Standing upright on a gearmotor, this post turns the feed disc of a tennis ball machine and, above it, a rod that stirs the balls. All heights are from the gearbox's face: the motor's 8 mm shaft has a step up to 5.5 mm, ends at 18.5 and is cross-drilled 3 mm at 13; two polymer bushes for a 16 mm post lie at 3 to 15 and 31 to 43 mm and should guide it alone; the disc's hub is held by an M5 cross screw at 79 mm; the stirring rod, 8 mm thick and 110 long, crosses at 155. The motor gives up to 6 N m, and a jam can push the rod sideways with 110 N. Dust and damp are normal; 3,000 a year.

Drawn 6061-T6 bar of 16 mm already has the bushes' size, so the lathe only faces, drills and taps it. It stays bare, so its wear in the bushes is to be tested.

The post stands on the shaft's step and ends at 165 mm. Its bore is 8.1 mm on the 8 mm shaft. That slack leaves the guiding to the bushes, so a spring pin carries the torque. The pin's hole lies inside the lower bush; a pin 14 mm long stays under the surface, and the bush then keeps it in.

A jam bends the post most at the top of the upper bush, with 110 × 112 mm = 12.3 N m. On 16 mm that makes about 31 MPa, far below the alloy's yield. The stirring rod slides through an 8.1 mm hole, and an M4 set screw from the top holds it, so it comes out for cleaning.

CAD program (build123d, mm):

```python
"""Feed post. z = 0 is the floor under the machine; the gearbox's face lies at z = 435 (WELL_Z)."""

import math
from build123d import *

GEARBOX_SHAFT = (8, 18.5)
GEARBOX_SHOULDER = (10, 5.5)
CROSS_PIN, CROSS_PIN_Z = (3, 14), 13  # the spring pin of a cross-drilled shaft, and its height from the gearbox's face
DECK_Z = 438
FEED_PLATE_T = 3
WELL_Z = DECK_Z - FEED_PLATE_T
POST_D, POST_Z, POST_FLOAT = 16, (WELL_Z + GEARBOX_SHOULDER[1], 600), 0.1  # the post is so loose on the shaft that only its bushes guide it
DISC_SCREW_Z, DISC_SCREW = 514, (5, 25)
STIRRER_Z, STIRRER = 590, (8, 110)
ON_FLOOR = (Align.CENTER, Align.CENTER, Align.MIN)


def tan(degrees):
    return math.tan(math.radians(degrees))


def revolved(points, rounds=()):
    """A round piece from its half section (r, z); rounds: (radius, numbers of the corners to round)."""
    with BuildPart() as body:
        with BuildSketch(Plane.XZ) as section:
            Polygon(*points, align=None)
            for radius, corners in rounds:
                fillet([v for v in section.vertices() if any(math.dist((v.X, v.Y), points[k]) < 1e-6 for k in corners)], radius)
        revolve(axis=Axis.Z)
    return body.part


def chamfered(outline):
    points = []
    for before, (r, z, *size), after in zip(outline[:1] + outline, outline, outline[1:] + outline[-1:]):
        for other in (before, after) if size else ():
            share = size[0] / math.dist((r, z), other[:2])
            points.append((r + (other[0] - r) * share, z + (other[1] - z) * share))
        points += [] if size else [(r, z)]
    return points


POST = [(0, POST_Z[0]), (POST_D / 2, POST_Z[0], 0.5), (POST_D / 2, POST_Z[1], 1.5), (0, POST_Z[1])]
POST_BORE, POST_BORE_TOP, PIN_Z = (GEARBOX_SHAFT[0] + POST_FLOAT) / 2, WELL_Z + GEARBOX_SHAFT[1] + 2, WELL_Z + CROSS_PIN_Z

with BuildPart() as post:
    add(revolved(chamfered(POST)))
    add(revolved([(0, POST_Z[0]), (POST_BORE + 0.3, POST_Z[0]), (POST_BORE, POST_Z[0] + 0.3), (POST_BORE, POST_BORE_TOP), (0, POST_BORE_TOP + POST_BORE * tan(31))]), mode=Mode.SUBTRACT)
    for z, d in ((PIN_Z, CROSS_PIN[0]), (DISC_SCREW_Z, DISC_SCREW[0]), (STIRRER_Z, STIRRER[0] + 0.1)):
        with Locations((0, 0, z)):
            Cylinder(d / 2, 2 * POST_D, rotation=(0, 90, 0), mode=Mode.SUBTRACT)
    with Locations((0, 0, STIRRER_Z)):
        Cylinder(2, POST_D, align=ON_FLOOR, mode=Mode.SUBTRACT)

result = post.part
```
